We need a part to carry magnetic flux from the edge of a bar magnet into a row of six steel pole screws in a guitar pickup.

Take the middle of the pole row as datum. The M3 screws stand at 10.4 mm pitch. They are threaded in the parts above and below, so they must turn freely here. Two 2.2 mm clamping screws pass through the same line at ±20.8 mm.

The magnet is 58 mm long and 3 mm thick, and its edge runs parallel to the row, 3.1 mm away. Your part has to be slid into contact with it before clamping. A plate below and a coil bobbin above are 3 mm apart and clamp both. On the far side, a cable begins 3.5 mm from the row.

It works indoors, with some sweat about. Quantity: 30,000 a year.

Flux needs a soft magnetic path, so this is a low-carbon steel bar, DC01, nickel plated against rust. It is 3 mm thick to fill the clamped gap and 58 mm long to match the magnet's edge.

The magnet's edge is 3.1 mm from the pole line. I make the bar 6.2 mm wide, symmetrical about that line, so it can be fitted either way round and still clears the cable.

The pole holes are 3.3 mm: 0.15 mm of clearance all round keeps the bar off the threads. The two clamping holes are 2.4 mm, which leaves 0.1 mm each way to slide the bar up to the magnet.

The outline is blanked from strip. The webs beside the pole holes are only 1.45 mm, under half the thickness, and would distort in punching, so the holes are drilled in a jig. The corners have a 1.5 mm radius.

CAD program (CadQuery, mm):

```python
"""Keeper."""

import cadquery as cq

POLES, POLE_PITCH, ROW_Y = 6, 10.4, 9
SLUG_D = 4.8
FIX_CLEAR = 2.4  # the keeper is slid up to the magnet before it is clamped
FIX_X = 2 * POLE_PITCH
MAGNET_L, MAGNET_W, MAGNET_T = 58, 12.5, 3
MAGNET_Y = ROW_Y - SLUG_D / 2 - MAGNET_W / 2
KEEPER_W, KEEPER_HOLE, KEEPER_CORNER = 2 * (ROW_Y + MAGNET_Y - MAGNET_W / 2), 3.3, 1.5

keeper = (
    cq.Workplane("XY")
    .box(MAGNET_L, KEEPER_W, MAGNET_T, centered=(True, True, False))
    .edges("|Z")
    .fillet(KEEPER_CORNER)
    .faces(">Z")
    .workplane(origin=(0, 0, 0))
    .rarray(POLE_PITCH, 1, POLES, 1)
    .hole(KEEPER_HOLE)
    .faces(">Z")
    .workplane(origin=(0, 0, 0))
    .rarray(2 * FIX_X, 1, 2, 1)
    .hole(FIX_CLEAR)
)

result = keeper
```
